Folds the tip of a robot thumb as the thumb bends, without a motor of its own.

Datum: the thumb's bending axis; x along the straight thumb, z toward its back, in mm.
- Root pin: 3 mm diameter at x 0, z −6.
- Tip pin: 2 mm diameter at x 58.0, z 5.9. The tip itself hinges on a 3 mm pin at x 59, z 0.
- In the way: a 12 mm motor with its axis at z 8, ending at x 50.25, followed by an 8 mm encoder on the same axis to x 52.25.
- Slots it works in: 3 mm wide at the root, 2.2 mm in the tip.
- Load: 59 N across the tip, 31 mm beyond its hinge. The hinge is 6 mm from the straight line between the coupler's pins with the thumb open, and 4.8 mm with it fully bent.
- Thumb bends 35°. Open to bench dust. Yearly need: 600.

The load on the tip makes 59 × 31 = 1,830 N mm. At an arm of 6 mm the coupler carries 305 N, in compression. With the thumb fully bent the arm is only 4.8 mm, and the coupler carries 381 N.

A straight bar would run into the motor. This one stays low under it, with about 0.3 mm of clearance at the motor's end and 0.2 mm at the encoder's when the thumb is open, and then rises steeply between motor and hinge pin to the tip pin. The detour takes its centre line about 4.1 mm off the line of force. There the bar is 2.8 mm wide and 2 mm thick, so at 381 N bending is 381 × 4.1/(2 × 2.8²/6) = 600 MPa, and compression adds 68. That rules out soft sheet; hard-rolled 301 spring steel carries it and does not rust.

The crank is in the outline, so the part stays flat: laser cut, then reamed. The 2 mm thickness follows from the 2.2 mm slot. The eyes, 4.8 and 4.4 mm across, have 0.04 mm of play on their pins.

The part in CadQuery (millimetres):

```python
"""Thumb coupler. Built in the thumb's frame; its outline is cranked to pass between the motor and the tip's hinge pin."""

import math
import cadquery as cq


def polar(radius, degrees):
    return complex(radius * math.cos(math.radians(degrees)), radius * math.sin(math.radians(degrees)))


def xz(point):
    return point.real, point.imag


LEAD_IN = 0.3
LINK_R = 2.4
COUPLER_R = 2.2
DOWEL_D = 2
BIG_DOWEL_D = 3
EYE_PLAY = 0.04
DOWEL_LEAD_IN = 0.2
THUMB_L = 59
THUMB_COUPLER_T = 2
THUMB_ANCHOR = polar(6, -90)
THUMB_FOLD = polar(6, 100)


def contour(a, b, thickness):
    """A flat bar whose edge runs anticlockwise round two circles (x, y, r), lying about its middle plane."""
    p, r = complex(a[0], a[1]), a[2]
    q, s = complex(b[0], b[1]), b[2]
    way = (q - p) / abs(q - p)
    lean = math.asin((r - s) / abs(q - p))
    right = way * complex(math.sin(lean), -math.cos(lean))
    left = way * complex(math.sin(lean), math.cos(lean))
    return (
        cq.Workplane("XZ")
        .moveTo(*xz(p + r * right))
        .lineTo(*xz(q + s * right))
        .threePointArc(xz(q + s * way), xz(q + s * left))
        .lineTo(*xz(p + r * left))
        .threePointArc(xz(p - r * way), xz(p + r * right))
        .close()
        .extrude(thickness / 2, both=True)
    )


def across(body, point, width, d):
    """A reamed hole along Y through a link of that width, with a lead-in."""
    sink = d + 2 * (LEAD_IN if d > 2.5 else DOWEL_LEAD_IN)
    return (
        body.copyWorkplane(cq.Workplane("ZX", origin=(0, width / 2, 0)))
        .pushPoints([(point.imag, point.real)])
        .cskHole(d, sink, 90)
    )


THUMB_COUPLER_EYES = ((THUMB_ANCHOR, BIG_DOWEL_D), (THUMB_L + THUMB_FOLD, DOWEL_D))
THUMB_COUPLER_PATH = [(*xz(THUMB_ANCHOR), 1.6), (19, -0.9, 1.8), (THUMB_L - 8, 0.3, 1.4), (THUMB_L - 4.7, 3.9, 1.4),
                      (*xz(THUMB_L + THUMB_FOLD), 1.4)]

bars = [contour(a, b, THUMB_COUPLER_T) for a, b in zip(THUMB_COUPLER_PATH, THUMB_COUPLER_PATH[1:])]
result = bars[0]
for bar in bars[1:]:
    result = result.union(bar)
for point, eye in ((THUMB_ANCHOR, LINK_R), (THUMB_L + THUMB_FOLD, COUPLER_R)):
    result = result.union(
        cq.Workplane("XZ").moveTo(*xz(point)).circle(eye).extrude(THUMB_COUPLER_T / 2, both=True)
    )

# The holes of the link, from its pins: place and diameter.
for point, d in THUMB_COUPLER_EYES:
    result = across(result, point, THUMB_COUPLER_T, d + EYE_PLAY)
```
